What a technician pulls to unlatch and withdraw an optical module from a crowded switch front.

- Datum (mm): x = 0 at the module's front, positive into the module; y from the centre; z from the lowest plane.
- It sits on a steel slider 0.3 thick: a bridge at z 0 to 0.3, and two upright cheeks at y ±8.3, x 0.7 to 6.7, up to z 10.7. Each cheek has 2 mm holes at x 3.7, z 3.5 and 8. From each cheek's rear edge an arm of the same sheet runs back along the module, z 4.5 to 10.7.
- The module's nose between the cheeks is 14.7 wide; a shoulder stands at x 7.5. The slider moves 1.7 forward.
- A cable plug 12.4 wide and 7.7 high, centred at z 7, comes straight out of the front.
- Room: 20 wide, up to z 13.5, forward to x -50.
- Pull: 50 N, by finger and thumb, without tools.
- 0 to 70 °C.
- 100,000 a year.

The plug occupies the middle, so the tab is a loop: two legs at least 14 apart pass the 12.4 plug and join in a grip in front of x -25. The loop ends at x -34.2 and is 18.5 wide.

TPU bends aside when a cable is fitted and grips well. It is moulded directly over the steel, which saves a joining step. The cheeks are covered on both faces, and the TPU flows through the four holes: 50 N over 12.6 mm² is 4 MPa in shear. Each leg is 1.8 x 2.8 at its narrowest, so 25 N gives 5 MPa.

The covering keeps 0.1 from the nose and 0.1 from the shoulder, so the tab slides freely. The loop's underside is a shallow wave that rises toward the grip. Both faces of the grip have a hollow 0.5 deep with three cross ribs for the fingertips. The walls have 0.6° of draft.

CAD program (FreeCAD, mm):

```python
"""Pull tab."""

from math import radians, sin, tan

import FreeCAD as App
import Part
from FreeCAD import Vector

HALF = 18.35 / 2
STEP = 7.5
SNOUT = 7.35  # half width between the cheeks of the tab
COVER_FIN = 13.4
STRIP = 0.3
PLAY = 0.1
BEND_R = 4 * STRIP  # as spring strip needs
GROOVE = (4.4, 10.8)
ARM = (GROOVE[0] + PLAY, GROOVE[1] - PLAY)
CHEEK, CHEEK_Y = (0.7, 6.7), 8.3
KEY_HOLE, KEY_HOLES = 2, [(3.7, 3.5), (3.7, 8)]  # the tab flows through them
TAB_FRONT, TAB_REAR, TAB_HALF, TAB_T, TAB_DRAFT = -34.2, STEP - PLAY, 9.25, 2.8, 0.6
TAB_WAVE = [(0, STRIP), (-14.5, 1.1), (-19.7, 2.6), (-24.4, 2), (TAB_FRONT, 3.2)]  # underside of the loop
TAB_WAVE_R, TAB_CORNER, TAB_ROOT_R, TAB_EDGE = 7, 2, 2.2, 0.25
GRIP_X, GRIP_LENGTH, GRIP_HALF, GRIP_DEPTH = -25, 6.9, 7, 0.5
RIB, RIB_PITCH, EJECTOR_D, EJECTOR_Y, GATE_MARK = (0.6, 8.8, 0.25), 1.9, 2.2, 5.7, 1.8


def outline(corners, grow=0, z=0):
    """Closed wire around corners (x, y, radius); grow widens a convex one."""
    points = [Vector(x, y, z) for x, y, _ in corners]
    bends = []
    for i, (_, _, radius) in enumerate(corners):
        before = (points[i - 1] - points[i]).normalize()
        after = (points[(i + 1) % len(points)] - points[i]).normalize()
        inward = (before + after).normalize()
        half_angle = before.getAngle(after) / 2
        corner = points[i] - inward * (grow / sin(half_angle))
        r = radius + grow if radius else 0
        reach = r / tan(half_angle)
        middle = corner + inward * (r / sin(half_angle) - r)
        bends.append((r, corner + before * reach, middle, corner + after * reach))

    edges = []
    last = bends[-1][3]
    for r, start, middle, end in bends:
        edges.append(Part.LineSegment(last, start).toShape())
        if r:
            edges.append(Part.Arc(start, middle, end).toShape())
        last = end
    return Part.Wire(edges)


def drafted(side, height, taper):
    """Drafted block on the XY plane, from the corners of its +y side."""
    corners = side + [(x, -y, r) for x, y, r in side[::-1]]
    grow = -height * tan(radians(taper))
    return Part.makeLoft([outline(corners), outline(corners, grow, height)], True, True)


def make_tray(half, base, radius):
    """Block between the ends of the cheeks, with rounded lower edges."""
    length = CHEEK[1] - CHEEK[0]
    block = Part.makeBox(length, 2 * half, ARM[1] - base, Vector(CHEEK[0], -half, base))
    lower = [e for e in block.Edges if e.BoundBox.ZMax < base + 0.01 and e.BoundBox.XLength > 1]
    return block.makeFillet(radius, lower)


def make_slider():
    """The sheet metal that the tab is moulded around: cheeks and the roots of the arms."""
    inside = make_tray(CHEEK_Y - STRIP / 2, STRIP, BEND_R)
    key_holes = [
        Part.makeCylinder(KEY_HOLE / 2, 2 * HALF, Vector(x, -HALF, z), Vector(0, 1, 0))
        for x, z in KEY_HOLES
    ]
    arms = [
        Part.makeBox(STEP - CHEEK[1], STRIP, ARM[1] - ARM[0], Vector(CHEEK[1], y - STRIP / 2, ARM[0]))
        for y in (-CHEEK_Y, CHEEK_Y)
    ]
    slider = make_tray(CHEEK_Y + STRIP / 2, 0, BEND_R + STRIP).cut(inside)
    return slider.cut(key_holes).fuse(arms).removeSplitter()


def tab_moulding():
    (x0, z0), (x1, z1) = TAB_WAVE[-2:]
    slope = Vector(x0 - x1, 0, z0 - z1).normalize()
    lean = tan(radians(TAB_DRAFT)) * (COVER_FIN - STRIP - TAB_T)

    side = [(TAB_FRONT, TAB_HALF, TAB_CORNER), (TAB_REAR, TAB_HALF, 0)]
    gap = [
        (GRIP_X, GRIP_HALF, 0.5),
        (-TAB_ROOT_R, SNOUT + PLAY, 0),
        (TAB_REAR + 1, SNOUT + PLAY, 0),
    ]
    height = COVER_FIN - STRIP
    plan = drafted(side, height, TAB_DRAFT).cut(drafted(gap, height, -TAB_DRAFT))
    plan.translate(Vector(0, 0, STRIP))

    # The loop runs from the cheeks to past the grip
    wave = [(x, z, TAB_WAVE_R) for x, z in TAB_WAVE[1:-1]] + [(2 * x1 - x0, 2 * z1 - z0, 0)]
    top = [(x, z + TAB_T, r) for x, z, r in wave]
    view = Part.Face(outline([
        (0, STRIP, 0),
        *wave,
        *top[::-1],
        (0, STRIP + TAB_T, TAB_ROOT_R),
        (lean, COVER_FIN, 0),
        (STEP, COVER_FIN, 0),
        (STEP, STRIP, 0),
    ]))
    view.rotate(Vector(0, 0, 0), Vector(1, 0, 0), 90)
    view.translate(Vector(0, -TAB_HALF - 1, 0))

    tab = plan.common(view.extrude(Vector(0, 2 * (TAB_HALF + 1), 0))).removeSplitter()
    tab = tab.makeFillet(TAB_EDGE, [e for e in tab.Edges if e.BoundBox.ZMin > COVER_FIN - 0.01])

    # A ribbed hollow on each face of the grip
    hollow = [(-GRIP_LENGTH, GRIP_HALF - 0.2, 1.2), (GRIP_LENGTH, GRIP_HALF - 0.2, 1.2)]
    under = z0 + (GRIP_X - x0) * slope.z / slope.x
    for z, way in ((under + TAB_T - GRIP_DEPTH, 1), (under + GRIP_DEPTH, -1)):
        across = Vector(0, way, 0)
        floor = App.Placement(Vector(GRIP_X, 0, z), App.Rotation(slope, across, slope.cross(across), "XYZ"))
        pocket = drafted(hollow, 1, -20)
        pocket.Placement = floor
        tab = tab.cut(pocket)

        ribs = []
        for i in (-1, 0, 1):
            x = -GRIP_LENGTH / 2 + i * RIB_PITCH
            rib = drafted([(x - RIB[0] / 2, RIB[1] / 2, 0), (x + RIB[0] / 2, RIB[1] / 2, 0)], RIB[2], 20)
            rib.Placement = floor
            ribs.append(rib)
        tab = tab.fuse(ribs).removeSplitter()

        if way > 0:
            ejectors = Part.makeCompound([
                Part.makeCylinder(EJECTOR_D / 2, 0.1, Vector(-GRIP_LENGTH / 2, y, -0.1))
                for y in (-EJECTOR_Y, EJECTOR_Y)
            ])
            ejectors.Placement = floor
            tab = tab.cut(ejectors)

    r = GATE_MARK / 2
    reach = GATE_MARK + 0.2
    low, high = z1 + TAB_T - reach, z1 + TAB_T + reach
    a, b = Vector(TAB_FRONT, -r, low + r), Vector(TAB_FRONT, r, low + r)
    c, d = Vector(TAB_FRONT, r, high - r), Vector(TAB_FRONT, -r, high - r)
    slot = Part.Wire([
        Part.Arc(a, Vector(TAB_FRONT, 0, low), b).toShape(),
        Part.LineSegment(b, c).toShape(),
        Part.Arc(c, Vector(TAB_FRONT, 0, high), d).toShape(),
        Part.LineSegment(d, a).toShape(),
    ])
    gate_mark = Part.Face(slot).extrude(Vector(0.15, 0, 0))
    return tab.cut(gate_mark)


result = tab_moulding().cut(make_slider()).removeSplitter()
Part.show(result)
```
